- Job: keeps the two fixed uprights of a forklift mast at their spacing, near the floor and again at about 790 mm. Two per truck, 400 a year.
- Datum: mast centre x = 0; y runs toward the forks.
- The uprights are steel channels that open toward each other. The tips of their flanges are at x = ±298, and their chassis-side faces at y = 425.
- The chassis wall ends at y = 425.
- A moving inner mast slides past, its nearest face at y = 433. That face reaches out to x = ±292. It must never touch.
- Load: 1.4 kN along x, pushing or pulling, a tenth of the payload.
- Painted with the mast, indoors.

Only 8 mm lies between the chassis wall and the moving mast, so the tie has to be a flat strip. I make it 6 thick and set it flush with the uprights at y = 425. That leaves 2 mm to the inner mast.

It is 596 long, which just fills the space between the flange tips, and is welded at both ends. The weld on the chassis side is ground flush, or it would hold the mast off the wall. On the fork side a 3 mm fillet reaches in to x = ±295, 3 mm short of the inner mast.

Pulling is easy: 1.4 kN on 40 x 6 is 6 MPa. Pushing decides the size. As a pin-ended strut, a 40 x 6 strip of this length buckles at about 4.2 kN, three times the load. At 4 mm thick it would buckle at 1.2 kN and fail.

S235 is enough, since stiffness governs and not strength. The piece is laser-cut from plate with no holes or bends.

The part in FreeCAD (millimetres):

```python
"""Outer tie, drawn flat about the middle of its length and height.

x runs across the truck as in the brief, but y is up here and z points to the chassis: z = 0 is the face at the brief's y = 431, z = 6 the one at 425.
"""

import FreeCAD as App
import Part
from FreeCAD import Vector

CHANNEL_H = 45
OUTER_X = 343

length = 2 * (OUTER_X - CHANNEL_H)
tie = Part.makeBox(length, 40, 6, Vector(-length / 2, -20, 0))

result = tie
Part.show(result)
```
